Outer half of a toy robot's left forearm: it pivots at the elbow, carries an armour guard and helps to trap the turning fist. From the elbow axis at mid-joint: x outward, y back, z up; mm.

- Upper arm's tongue: 5 thick, radius 9, centred on x 0; bolt shank 9 across.
- Guard: hub 19.4 across, landing at x 9.4 under the bolt's head; two pegs about 3 across at (y ±5.5, z −20.5), tips at x 15.
- Inner half: the parting runs from x 0 at z −11 to x 15 at z −27.6. Screws 2.3 × 8 at y 0, z −17.2 and −23.7, heads seated at x 3.1 and 8.7.
- Fist: stem 10 across, upright at x 15; flange 14.4 across, z −32 to −30.2; above it a rubber ring, 1.5 thick, to be squeezed to 1.2.
- Leaf spring 17.6 × 0.9 below the tongue, its upper face at z −10.95; its nose, 1.5 (y) × 4 (x), clicks into notches in the tongue's rim.
- Load: a 30 g weapon in the fist, its centre 72 below the axis.
- 100,000 a year.

The wrist sits 15 mm farther out than the elbow, and the parting slopes to follow it. Each half can then hold half of the fist's stem and still be drawn along x. I mould it in ABS with 1.3 mm walls.

The elbow's lug runs from x 2.65, 0.15 mm clear of the tongue, to x 9.4, where the guard's hub lands. It is cored from the tongue's side, with 1.3 mm left under the hub. A recess of 19.7 mm takes the 19.4 mm hub, and two holes, 3.5 mm across in the wall, take the guard's pegs, so the guard can't turn on the bolt.

At the wrist a ribbed slot holds the flange and leaves 1.2 mm for the ring, which brakes the fist. Bosses of 4.5 mm with 1.8 mm pilot holes receive the screws, and two sockets line up the shells. Ledges carry the spring. Raised ribs, 0.55 mm high, mark the outside.

CAD program (CadQuery, mm):

```python
"""Left forearm outer."""

import math
import cadquery as cq

FAR = 150  # beyond every piece
WALL = 1.3
RIB = 1.1
DRAFT = 1
BORE_DRAFT = 0.7
PLAY, CAGE_PLAY = 0.3, 0.15  # on the diameter of what turns, and what cage() adds on each side of the room it is given
RING_GAP = 1.2
LEAD_IN = 0.5
PILOT_D = 1.8
BOSS_D = 4.6
BOSS_SPIGOT = 1
PIN_D = 3
DOWEL_D = 2  # line up the halves of a limb or a spigot
BOLT_RIM_D = 19.4
HUB_D = 12.2
EYE_D, FORK_PLAY = 9.2, 0.15  # the pivot holes of knees, ankles and elbows, and the play on each side of their tongues
LEAF_L = 17.6
LEAF_END_W = 4
LEAF_T = 0.9
LEAF_SPAN = 15.2
LEAF_GAP, LEDGE_END, LEDGE_DEPTH = 1.95, 13, 4.6  # from the notched rim to the leaf; how far the ledges reach along it and away from the rim
NOSE_W = 1.5
NOSE_L = 4
FLANGE_T = 1.8
WRIST_X = 15
FOREARM_L = 34
ELBOW_R, ELBOW_FLOOR, ELBOW_TONGUE_T = 9, 9.3, 2.5
ELBOW_SLOT_T = ELBOW_TONGUE_T + FORK_PLAY
# rising rows (z, u0, u1, height, fullness); fullness 2 is an ellipse and 5 nearly square
FOREARM_ROWS = [(-FOREARM_L + 0.2, -9.4, 9.4, 24.2, 2.9), (-29, -10.6, 10.6, 23.8, 2.8), (-22, -12.3, 12.3, 20.3, 2.6), (-14, -11.5, 11.8, 14.5, 2.6), (-ELBOW_FLOOR, -9, 10.4, 10.4, 3)]
FOREARM_PARTING = [(-27.6, WRIST_X), (-11, 0)]
ELBOW_OUTER = 9.4
FOREARM_SCREWS = [(0, -17.2, 5.6), (0, -23.7, 11.2)]
FOREARM_DOWELS = [(-7.2, -16.4), (7.2, -16.4)]
FOREARM_RIB, FOREARM_RIB_PITCH, FOREARM_RIBS = [(4.6, -13), (16, -9.5), (16, -11.7), (4.6, -15.2)], 3.3, 5
WRIST_D = 10
WRIST_STEM = 6.2
WRIST_FLANGE_Z = 2
BRACER_PEGS = [(-5.5, -20.5), (5.5, -20.5)]


def tan(angle):
    return math.tan(math.radians(angle))


def flip(corners):
    """The same outline on the other side of the middle."""
    return [(-u, v) for u, v in corners]


def pair(*outlines):
    return [*outlines, *map(flip, outlines)]


def rect(u0, v0, u1, v1):
    return [(u0, v0), (u1, v0), (u1, v1), (u0, v1)]


def outline(h, corners, inset=0):
    """The wire at height h inside corners (u, v, bow), drawn in by inset. bow: how far the side to the next corner arches outward."""
    points, bows = [c[:2] for c in corners], [(*c, 0)[2] for c in corners]
    sides = list(zip(points, points[1:] + points[:1]))
    turn = math.copysign(1, sum(a[0] * b[1] - a[1] * b[0] for a, b in sides))
    normals = [math.atan2(turn * (a[0] - b[0]), turn * (b[1] - a[1])) for a, b in sides]
    spreads = [2 * turn * math.atan(2 * bow / math.dist(a, b)) for (a, b), bow in zip(sides, bows)]
    moved = []
    for k, (u, v) in enumerate(points):
        m, n = normals[k - 1] + spreads[k - 1], normals[k] - spreads[k]
        step = inset / math.cos((m - n) / 2)
        moved.append((u - step * math.cos((m + n) / 2), v - step * math.sin((m + n) / 2)))
    wire = cq.Workplane("YZ", origin=(h, 0, 0)).moveTo(*moved[0])
    for q, (a, b), n, bow in zip(moved[1:] + moved[:1], sides, normals, bows):
        if bow:
            crown = ((a[0] + b[0]) / 2 + (bow - inset) * math.cos(n), (a[1] + b[1]) / 2 + (bow - inset) * math.sin(n))
            wire = wire.threePointArc(crown, q)
        else:
            wire = wire.lineTo(*q)
    return wire.close().val()


def pad(corners, h0, h1, draft=DRAFT, inset=0):
    """An outline, true at h0, raised to h1 with draft; a negative draft widens it."""
    return cq.Solid.makeLoft([outline(h0, corners, inset), outline(h1, corners, inset + abs(h1 - h0) * tan(draft))], True)


def post(at, d, h0, h1, draft=BORE_DRAFT):
    """A round boss or hole, d across at h0."""
    foot = cq.Plane(origin=(h0, *at), xDir=(0, 1, 0.3), normal=(h1 - h0, 0, 0))
    return cq.Solid.makeCone(d / 2, d / 2 - abs(h1 - h0) * tan(draft), abs(h1 - h0)).moved(foot.location)


def mouth(at, d, h, way, size=0.4):
    """The lead-in chamfer of a hole that goes from h along way."""
    return post(at, d + 2 * size, h, h + way * 2 * size, 45)


def even(rows, count):
    """Rows at even steps, on curves that pass through the given ones and never overshoot them."""
    steps = [math.hypot(b[0] - a[0], max(abs(b[1] - a[1]), abs(b[2] - a[2]))) for a, b in zip(rows, rows[1:])]
    rates = [[(v - u) / h for u, v in zip(a, b)] for a, b, h in zip(rows, rows[1:], steps)]
    slopes = [rates[0], *([2 * p * q / (p + q) if p * q > 0 else 0 for p, q in zip(a, b)] for a, b in zip(rates, rates[1:])), rates[-1]]
    out = []
    for i in range(count):
        s, k = i * sum(steps) / (count - 1), 0
        while k < len(steps) - 1 and s > steps[k]:
            s, k = s - steps[k], k + 1
        t, h = s / steps[k], steps[k]
        out.append([(1 + 2 * t) * (1 - t) ** 2 * a + t * (1 - t) ** 2 * h * p + t * t * (3 - 2 * t) * b + t * t * (t - 1) * h * q
                    for a, b, p, q in zip(rows[k], rows[k + 1], slopes[k], slopes[k + 1])])
    return out


def level(z):
    """The height of the parting line at z."""
    for (z0, h0), (z1, h1) in zip(FOREARM_PARTING, FOREARM_PARTING[1:]):
        if z < z1:
            return h0 + (h1 - h0) * max(z - z0, 0) / (z1 - z0)
    return FOREARM_PARTING[-1][1]


def spline(poles):
    """The even cubic B-spline with these poles, through its points at the knots."""
    p = poles
    points = [
        p[0],
        p[1] * (1 / 4) + p[2] * (7 / 12) + p[3] * (1 / 6),
        *((a + b * 4 + c) * (1 / 6) for a, b, c in zip(p[2:-4], p[3:-3], p[4:-2])),
        p[-2] * (1 / 4) + p[-3] * (7 / 12) + p[-4] * (1 / 6),
        p[-1],
    ]
    tangents = [(p[1] - p[0]) * 3, (p[-1] - p[-2]) * 3]
    return cq.Edge.makeSpline(points, tangents=tangents, parameters=[float(k) for k in range(len(points))], scale=False)


def arch(row, base, tilt):
    """One section of a dome: a rounded arch over u0 to u1 whose feet run on below the parting."""
    z, u0, u1, top, fullness = row
    turns = [math.pi * k / 12 for k in range(7)]
    wide, high = [math.cos(t) ** (2 / fullness) for t in turns[:-1]] + [0], [math.sin(t) ** (2 / fullness) for t in turns]
    quarter = [(1, -2 * high[1]), (1, -high[1]), *zip(wide, high)]
    half, rise = (u1 - u0) / 2 * 6 / (5 + wide[1]), (top - base) * 3 / (2 + high[5])
    lean = min(1.5 * tan(DRAFT) * rise, 0.3 * half)
    poles = [cq.Vector(base + rise * b, (u0 + u1) / 2 + a * (half - lean * b), z + tilt * rise * b) for a, b in quarter + flip(quarter[-2::-1])]
    return cq.Wire.assembleEdges([spline(poles), cq.Edge.makeLine(poles[-1], poles[0])])


def skin(wall):
    """The smooth body of the half shell that lies a given wall inside its outer skin."""
    fine = even(FOREARM_ROWS, 80)
    low, high, moved = FOREARM_ROWS[0][0] + wall, FOREARM_ROWS[-1][0] - wall, []
    for k, (z, u0, u1, top, n) in enumerate(fine):
        a, b = fine[max(k - 3, 0)], fine[min(k + 3, len(fine) - 1)]
        d0, d1, dh = (wall * min(math.hypot(1, (b[i] - a[i]) / (b[0] - a[0])), 3 if wall > 0 else 1.5) for i in (1, 2, 3))
        moved.append([z, u0 + d0, u1 - d1, top - dh, n])
    kept = [r for r in moved if low + 0.2 < r[0] < high - 0.2 and r[2] - r[1] > 1.5 and r[3] - level(r[0]) > 0.8]
    if kept[0][0] < low + 2 + abs(wall):
        kept = [[low, *kept[0][1:]], *kept]
    if kept[-1][0] > high - 2 - abs(wall):
        kept = [*kept, [high, *kept[-1][1:]]]
    count = min(max(round((high - low) / 4), 10), 18)
    sections = [arch(row, level(row[0]), 1.5 * tan(DRAFT) * (1 - 2 * k / (count - 1)))
                for k, row in enumerate(even(kept if wall else fine, count))]
    return cq.Solid.makeLoft(sections)


def beyond():
    """All that lies on the other side of the parting line."""
    line = [(-FAR, FOREARM_PARTING[0][1]), *FOREARM_PARTING, (FAR, FOREARM_PARTING[-1][1]), (FAR, -FAR), (-FAR, -FAR)]
    return cq.Workplane("XZ").polyline([(h, z) for z, h in line]).close().extrude(FAR, both=True)


def group(solids):
    return cq.Workplane().newObject(solids)


def within(body, solids):
    around = cq.Solid.makeBox(4 * FAR, 4 * FAR, 4 * FAR, cq.Vector(-2 * FAR, -2 * FAR, -2 * FAR)).cut(body)
    return group([solid.cut(around) for solid in solids])


def socket(at, outer, bore, h, reach=20):
    """A boss that is cored down to the wall, for a screw or a pin."""
    end = h + reach
    return post(at, outer, h, end, -BORE_DRAFT).cut(post(at, bore, h, end), mouth(at, bore, h, 1, 0.3))


def cage(u0, v0, u1, v1, h, reach=30):
    """Four ribs round a slot that traps a flange, with a lead-in."""
    room = rect(u0, v0, u1, v1)
    ribs = pad(room, h, h + reach, -BORE_DRAFT, -RIB - 0.1).cut(pad(room, h, h + reach, BORE_DRAFT, -CAGE_PLAY))
    return ribs.cut(pad(room, h, h + 1.2, 25, -CAGE_PLAY - 0.4))


def leaf_ledges(rim):
    """Two ribs that carry the ends of a click spring. It lies below the axis, outside a rim of that radius."""
    return [pad(rib, -4.5, 16, -BORE_DRAFT) for rib in pair(rect(LEAF_SPAN / 2, -(rim + 1.2), LEDGE_END, -(rim + LEDGE_DEPTH)))]


def leaf_room(rim):
    """The slots for the ends of a click spring, and the window that guides its nose."""
    ends = rect(-LEAF_L / 2 - 0.1, -(rim + LEAF_GAP - 0.2), LEAF_L / 2 + 0.1, -(rim + LEAF_GAP + LEAF_T))
    window = rect(-NOSE_W / 2 - 0.05, -(rim - 0.5), NOSE_W / 2 + 0.05, -(rim + LEAF_GAP))
    return [pad(ends, -3, LEAF_END_W / 2 + 0.2, 0), pad(window, -3, NOSE_L / 2 + 0.1, 0)]


def lug_outline(radius, strap=6):
    """A round lug about the axis with a strap that runs down into its shell."""
    waist = math.sqrt(radius ** 2 - strap ** 2)
    return [(-strap, -(radius + 1.4)), (-strap, -waist, radius + waist), (strap, -waist), (strap, -(radius + 1.4))]


def lug(radius, slot_face, face):
    """A lug between two faces, with a lead-in toward the slot."""
    back = slot_face + LEAD_IN
    levels = [(slot_face, LEAD_IN), (back, 0), (face, (face - back) * tan(DRAFT))]
    return cq.Solid.makeLoft([outline(h, lug_outline(radius), inset) for h, inset in levels], True)


def eye(h0, h1):
    """A pivot hole from the parting or slot at h0, with a lead-in at h1."""
    return [post((0, 0), EYE_D, h0, h1, -BORE_DRAFT), mouth((0, 0), EYE_D + 0.1, h1, -1, 0.3)]


def lug_pocket(radius, start, end):
    """The ring that cores out a lug from the side of the slot."""
    ring = lug_outline(radius - 1.3, 4.6)[1:3] + [(4.6, -(radius + 0.2)), (-4.6, -(radius + 0.2))]
    return pad(ring, start, end, BORE_DRAFT).cut(post((0, 0), HUB_D, start, end, -BORE_DRAFT))


ribs = [[(u, v - (k + 0.6) * FOREARM_RIB_PITCH) for u, v in FOREARM_RIB] for k in range(FOREARM_RIBS)]
flange_z = WRIST_FLANGE_Z - FOREARM_L
mid_wall = skin(WALL / 2)  # bosses and ribs run from the parting up into the wall

wrist_seat = (
    cq.Workplane("XY", origin=(WRIST_X, 0, -FOREARM_L - 1))
    .circle((WRIST_D + PLAY) / 2)
    .extrude(WRIST_STEM + 0.3 + 1)
)
flange_cage = cage(-12, flange_z + CAGE_PLAY - 0.02, 12, flange_z + FLANGE_T + RING_GAP - CAGE_PLAY, WRIST_X)
dowels = [socket(at, DOWEL_D + 2 * RIB, DOWEL_D, level(at[1])) for at in FOREARM_DOWELS]
screw_bosses = [socket((u, v), BOSS_D - 0.1, PILOT_D, h - BOSS_SPIGOT) for u, v, h in FOREARM_SCREWS]

# The shell, with its ribs, its lug, the click spring's seat and the cage for the fist's flange
half = (
    cq.Workplane(obj=skin(0))
    .union(within(skin(-0.55), [pad(rib, -1, 26, BORE_DRAFT) for rib in pair(*ribs)]))
    .union(lug(ELBOW_R, ELBOW_SLOT_T, ELBOW_OUTER))
    .cut(skin(WALL))
    .union(within(mid_wall, leaf_ledges(ELBOW_R)))
    .cut(beyond())
    .union(within(mid_wall, [flange_cage, *dowels]))
    .cut(group([wrist_seat.val(), *leaf_room(ELBOW_R)]))
)

result = (
    half
    .union(within(mid_wall, screw_bosses))
    .cut(group([
        lug_pocket(ELBOW_R, ELBOW_SLOT_T, ELBOW_OUTER - WALL),
        *eye(ELBOW_SLOT_T, ELBOW_OUTER),
        post((0, 0), BOLT_RIM_D + PLAY, ELBOW_OUTER, 16, -DRAFT),
        *[post(peg, PIN_D + PLAY, 12, 24, -DRAFT) for peg in BRACER_PEGS],
    ]))
)
```
